- Motor half of a hand-operated propeller lock, for rotors that turn anticlockwise seen from above.
- z = 0 is the motor cap's top face; sizes in mm. The cap has a centring step, 20.2 across and 0.4 high, and three M1.6 threads on a 15.6 circle. Between them are three air slots at radius 8.7, 1.5 wide, with round ends whose centres lie 24 degrees apart.
- The propeller hub has a 9.6 skirt with three lugs, 1 high, 22 degrees wide, reaching radius 6.5. Locked, the lugs' tops are at z = 2.1 and the hub's disc is at z = 4.2.
- A spring lifts the hub with 6.8 N; thrust adds 6.2 N. Drive torque is 0.08 N m, and braking reverses it.
- The opposite propeller's lugs, 30 degrees wide, must not enter.
- 800 a year.

The hub should go in, twist and stay, whichever way the torque acts. Each lug drops through a 26-degree notch, too narrow for the 30-degree lugs of the wrong propeller. It then turns 56 degrees through a channel 1.3 mm high, and the spring lifts it 0.8 mm into a seat. Drive torque pushes it against the channel's closed end; braking pushes it against a tooth about 3 mm long.

The roof over the seats is 1 mm thick. Spring and thrust load it with 13 / 3 = 4.3 N a lug. At 3.1 mm high, the plate leaves the hub 1.1 mm to be pressed down, and unlocking takes 0.8.

All channels open toward the cap, so a mould in PA6-GF30 can form them with a straight pull. A thin lip fits round the cap's step, three screws hold the 1 mm flange, and slots match the cap's air slots.

CAD program (CadQuery, mm):

```python
"""Lock plate CCW."""

import math
import cadquery as cq

REGISTER_D, REGISTER_HIGH, REGISTER_PLAY = 20.2, 0.4, 0.06  # the step that centres the lock plate
AIR_R, AIR_WIDTH, AIR_ARC = 8.7, 1.5, 24
LOCK_D, LOCK_FLANGE, LOCK_CROWN, LOCK_HIGH, LOCK_BORE, LOCK_PCD = 21.9, 1, 15.2, 3.1, 10, 15.6
LOCK_SEAT, LOCK_TWIST, LOCK_ROOF, LOCK_DETENT, ROOT_FILLET = 31, 56, 2.1, 0.8, 0.3  # the three teeth that take the braking torque are each about 3 long
LUG_PLAY, LUG_TURN, SEAT_TURN = 0.25, 2, 3  # radial; degrees to each side in the notch; degrees in the seat
LUG = {1: (6.5, 22), -1: (6, 30)}  # reach and arc by the hand of rotation: neither hub enters the other's plate


def polar(r, degrees):
    return r * math.cos(math.radians(degrees)), r * math.sin(math.radians(degrees))


def sector(inner, outer, start, end, high):
    """A block between two radii and two angles."""
    a, b = ([polar(r, t) for t in (start, (start + end) / 2, end)] for r in (inner, outer))
    return (
        cq.Workplane("XY")
        .moveTo(*a[0])
        .lineTo(*b[0])
        .threePointArc(b[1], b[2])
        .lineTo(*a[2])
        .threePointArc(a[1], a[0])
        .close()
        .extrude(high)
    )


def air_slots():
    """Three cooling slots between the lock plate's screws."""
    slots = cq.Workplane("XY")
    for k in range(3):
        middle = 60 + 120 * k
        a, b = (
            [polar(r, t) for t in (middle - AIR_ARC / 2, middle, middle + AIR_ARC / 2)]
            for r in (AIR_R - AIR_WIDTH / 2, AIR_R + AIR_WIDTH / 2)
        )
        slots = (
            slots.moveTo(*a[0])
            .threePointArc(a[1], a[2])
            .tangentArcPoint(b[2], relative=False)
            .threePointArc(b[1], b[0])
            .tangentArcPoint(a[0], relative=False)
            .close()
        )
    return slots.extrude(LOCK_FLANGE)


def lock_way(hand):
    """The room for the hub: a bore, and for each lug a notch, a channel under the roof, and a seat behind a detent."""
    reach, arc = LUG[hand][0] + LUG_PLAY, LUG[hand][1] / 2
    way = cq.Workplane("XY").circle(LOCK_BORE / 2).extrude(LOCK_HIGH)
    for start, end, high in (
        (LOCK_TWIST - arc - LUG_TURN, LOCK_TWIST + arc + LUG_TURN, LOCK_HIGH),
        (0, LOCK_TWIST, LOCK_ROOF - LOCK_DETENT),
        (-arc, arc + SEAT_TURN, LOCK_ROOF),
    ):
        for turn in (0, 120, 240):
            way = way.union(
                sector(1, reach, turn + hand * (LOCK_SEAT + start), turn + hand * (LOCK_SEAT + end), high)
            )
    return way


hand = 1

flange = cq.Workplane("XY").circle(LOCK_D / 2).extrude(LOCK_FLANGE).cut(air_slots())

crown = (
    cq.Workplane("XY")
    .circle(LOCK_CROWN / 2)
    .extrude(LOCK_HIGH)
    .cut(cq.Workplane("XY").polarArray(LOCK_PCD / 2, 0, 360, 3).circle(1.8).extrude(LOCK_HIGH))
)

part = (
    flange.union(crown)
    .edges("%CIRCLE")
    .filter(lambda e: abs(e.Center().z - LOCK_FLANGE) < 1e-3 and abs(e.radius() - LOCK_CROWN / 2) < 1e-3)
    .fillet(ROOT_FILLET)
)

register = (
    cq.Workplane("XY")
    .circle(LOCK_D / 2)
    .circle((REGISTER_D + REGISTER_PLAY) / 2)
    .extrude(0.05 - REGISTER_HIGH)
)
screws = cq.Workplane("XY").polarArray(LOCK_PCD / 2, 0, 360, 3).circle(0.9).extrude(LOCK_HIGH)

result = part.union(register).cut(screws).cut(lock_way(hand))
```
